This piece swings a robot hand's thumb about a vertical axis. Datum: that axis, with z from the wrist face and y toward the thumb.
- Lower pivot: 4 mm shaft in a bush, whose 9.5 mm rim faces up at z 17.75.
- Upper pivot: 4 mm shaft, top at z 91.2. Below its bush a worm wheel sits on the carrier at z 82.2, with 2 mm dowels at x ±5. The case round the wheel opens to the front, so the carrier enters there and the shaft follows from above.
- Thumb foot at y 38.5: M2 at x ±8, z 45.2 and 65.7. Its 20 mm gearmotor reaches back to y 8.5 at z 54.2.
- Housing, inside: z 19.5 to 77.2; x ±11, or ±13 beyond y 25; 9 mm behind the axis; open round the axis at top and bottom. M2 at (±4.3, 29), top and bottom, through pads that meet the carrier at z 76.5 and 19.7.
- Leads run down the axis, z 30 to 65. The thumb's sensor lead first follows the upper arm's side at x -8.1, z 70.1, held at y 19 by a cable tie 2.5 wide and 1 thick.
- Torque 2.6 N m at peak; 15 N down, 134.6 mm out.
- 200 a year.

Motor and leads fill the middle, so the piece becomes a C: two arms about 7 mm thick and 15 wide, joined by a 4 mm post at the thumb's foot. It is milled from 6061. Peak torque puts 2,600 / 192 mm³ = 14 MPa into the upper arm at its screw holes.

The two shafts are held differently. The lower one is pressed in on the bench. The upper one can only go in once the carrier is in the case, and pressing it there would bend the C shut. So it slides into a 4 mm hole 11 mm deep, and an M2 set screw holds it, reached through the open front. A 3 mm hole below lets it be pushed out again.

A 14 mm neck lifts the wheel to its height. Its dowel holes are reamed through wheel and carrier together, with the upper shaft centring the two. The mounting plate is bored 20.1 for the motor. A groove across the upper arm keeps a cable tie in place.

The model, in CadQuery:

```python
"""Thumb carrier. The lower shaft and the wheel's dowels are pressed into the bare carrier, with an anvil right behind the arm. The upper shaft, 4 h6 in H7,
centres the wheel while the dowel holes are reamed through both and pinned; in the palm it slides in by hand to the end of its seat, and a set screw holds it."""

import math
import cadquery as cq

THUMB_Y, THUMB_Z = 58, 67.5  # base axis of the thumb
LINK_PIN_D = 2
PRESS = 0.02
PLAY = 0.05
LINK_PIN_SEAT = LINK_PIN_D - PRESS
MODULE = 0.7
WORM_PITCH_D = 8.4
WHEEL_TEETH = 26
WHEEL_W = 6
WHEEL_PIN_R = 5
WHEEL_R = MODULE * WHEEL_TEETH / 2
WORM_OFFSET = WHEEL_R + WORM_PITCH_D / 2
MOTOR_D = 20
SWIVEL_BUSH_RIM = (9.5, 0.75)
SHAFT_D = 4
SWIVEL_SHAFT_L = 20
SHAFT_SEAT = SHAFT_D - PRESS
CLEAR = {1.4: 1.6, 1.6: 1.8, 2: 2.2, 2.2: 2.4, 3: 3.4}
LEAD_IN, SEAT_LEAD = 0.3, 0.2  # chamfers at the mouths of the motor's bore, and of the shafts' and dowels' holes
FOOT_Z = -19.5
FOOT_SCREWS = [(x, y) for x in (-8, 8) for y in (-22.3, -1.8)]
BOSS_Z = 17
THUMB_SCREW_X, THUMB_SCREW_Y = 4.3, 29
CASE_BLOCK_TOP = 91.2
WHEEL_Z = 85.2
ARM_HALF, ARM_BACK, UPPER_ARM, LOWER_ARM, NECK_D = 7.5, -7.5, (69.5, 76.5), (19.7, 26.5), 14
PIVOT_D = 7
PIVOT_SCREW_Z = 80.2
PUSH_OUT_D = 3
PIVOT_SCREW_ANGLE = 50  # from +x: tap and key pass beside the upper arm, and through the open front of the wheel's room
MOUNT_HALF, MOUNT_T, MOUNT_SPAN = 12.5, 4, (42, 68.4)
TIE_Y, TIE_GROOVE = 19, 3
MOUNT_Y, THUMB_MOTOR_Z = THUMB_Y + FOOT_Z, THUMB_Z - WORM_OFFSET
TIE_T = 1
DRILL_POINT = 2 * math.degrees(math.atan(0.5 / 0.3))  # a point 0.3 d deep


def polar(radius, angle, about=(0, 0)):
    return about[0] + radius * math.cos(math.radians(angle)), about[1] + radius * math.sin(math.radians(angle))


def slab(x, y, z):
    """A box between two values on each axis."""
    return cq.Workplane("XY", origin=(min(x), min(y), min(z))).box(
        abs(x[1] - x[0]), abs(y[1] - y[0]), abs(z[1] - z[0]), centered=False)


CARRIER_SCREWS = [(-x, THUMB_Z + y) for x, y in FOOT_SCREWS]
NECK_TOP, PIVOT_Z, SWIVEL_SHAFT_Z = WHEEL_Z - WHEEL_W / 2, BOSS_Z + SWIVEL_BUSH_RIM[1], CASE_BLOCK_TOP - SWIVEL_SHAFT_L
PIVOT_SCREW_WAY = (*polar(1, PIVOT_SCREW_ANGLE), 0)

post = MOUNT_Y - MOUNT_T
carrier = (
    cq.Workplane("YZ")
    .moveTo(-4.5, LOWER_ARM[0])
    .lineTo(MOUNT_Y, LOWER_ARM[0])
    .lineTo(MOUNT_Y, UPPER_ARM[1])
    .lineTo(ARM_BACK, UPPER_ARM[1])
    .lineTo(ARM_BACK, UPPER_ARM[0])
    .lineTo(post - 1.6, UPPER_ARM[0] + 0.01)
    .tangentArcPoint((post, UPPER_ARM[0] + 0.01 - 1.6), relative=False)
    .lineTo(post, LOWER_ARM[1] + 4)
    .tangentArcPoint((post - 4, LOWER_ARM[1]), relative=False)
    .lineTo(-4.5, LOWER_ARM[1])
    .close()
    .extrude(ARM_HALF, both=True)
    .union(slab((-MOUNT_HALF, MOUNT_HALF), (post, MOUNT_Y), MOUNT_SPAN))
)

# the upper arm ends round
arm_end = slab((-2 * ARM_HALF, 2 * ARM_HALF), (2 * ARM_BACK, 0), (UPPER_ARM[0], UPPER_ARM[0] + 10)).cut(
    cq.Workplane("XY", origin=(0, 0, UPPER_ARM[0])).circle(ARM_HALF).extrude(10))
neck = cq.Workplane("XY", origin=(0, 0, UPPER_ARM[1])).circle(NECK_D / 2).extrude(NECK_TOP - UPPER_ARM[1])
pivot = cq.Workplane("XY", origin=(0, 0, PIVOT_Z)).circle(PIVOT_D / 2).extrude(LOWER_ARM[0] - PIVOT_Z)
tie_groove = slab((-ARM_HALF, ARM_HALF), (TIE_Y - TIE_GROOVE / 2, TIE_Y + TIE_GROOVE / 2), (UPPER_ARM[1] - TIE_T, UPPER_ARM[1]))
carrier = carrier.cut(arm_end).union(neck).union(pivot).cut(tie_groove)

# lower shaft, then the upper one with its drill's point and push-out hole
carrier = (
    carrier
    .copyWorkplane(cq.Workplane("YX", origin=(0, 0, PIVOT_Z)))
    .cskHole(SHAFT_SEAT, SHAFT_SEAT + 2 * SEAT_LEAD, 90, (NECK_TOP - PIVOT_Z) / 2)
    .copyWorkplane(cq.Workplane("XY", origin=(0, 0, NECK_TOP)))
    .cskHole(SHAFT_D, SHAFT_D + 2 * SEAT_LEAD, 90, NECK_TOP - SWIVEL_SHAFT_Z)
    .copyWorkplane(cq.Workplane("XY", origin=(0, 0, SWIVEL_SHAFT_Z)))
    .cskHole(PUSH_OUT_D, SHAFT_D, DRILL_POINT, SWIVEL_SHAFT_Z - UPPER_ARM[0] + 1)
)

# set screw, dowels and thumb screws
carrier = (
    carrier
    .copyWorkplane(cq.Workplane(cq.Plane(origin=(0, 0, PIVOT_SCREW_Z), normal=PIVOT_SCREW_WAY)))
    .circle(1)
    .cutBlind(NECK_D / 2 + 1)
    .copyWorkplane(cq.Workplane("XY", origin=(0, 0, NECK_TOP)))
    .pushPoints([(-WHEEL_PIN_R, 0), (WHEEL_PIN_R, 0)])
    .cskHole(LINK_PIN_SEAT, LINK_PIN_SEAT + 2 * SEAT_LEAD, 90, NECK_TOP - UPPER_ARM[0] + 1)
    .copyWorkplane(cq.Workplane("XY", origin=(0, 0, UPPER_ARM[1])))
    .pushPoints([(-THUMB_SCREW_X, THUMB_SCREW_Y), (THUMB_SCREW_X, THUMB_SCREW_Y)])
    .hole(2)
)

# motor's bore and the screws around it
motor_bore = MOTOR_D + 2 * PLAY
mount_face = cq.Workplane("ZX", origin=(0, MOUNT_Y, 0))
carrier = (
    carrier
    .copyWorkplane(mount_face)
    .pushPoints([(THUMB_MOTOR_Z, 0)])
    .cskHole(motor_bore, motor_bore + 2 * LEAD_IN, 90, MOUNT_T + 1)
    .copyWorkplane(mount_face)
    .pushPoints([(z, x) for x, z in CARRIER_SCREWS])
    .hole(CLEAR[2], MOUNT_T + 1)
)

result = carrier
```
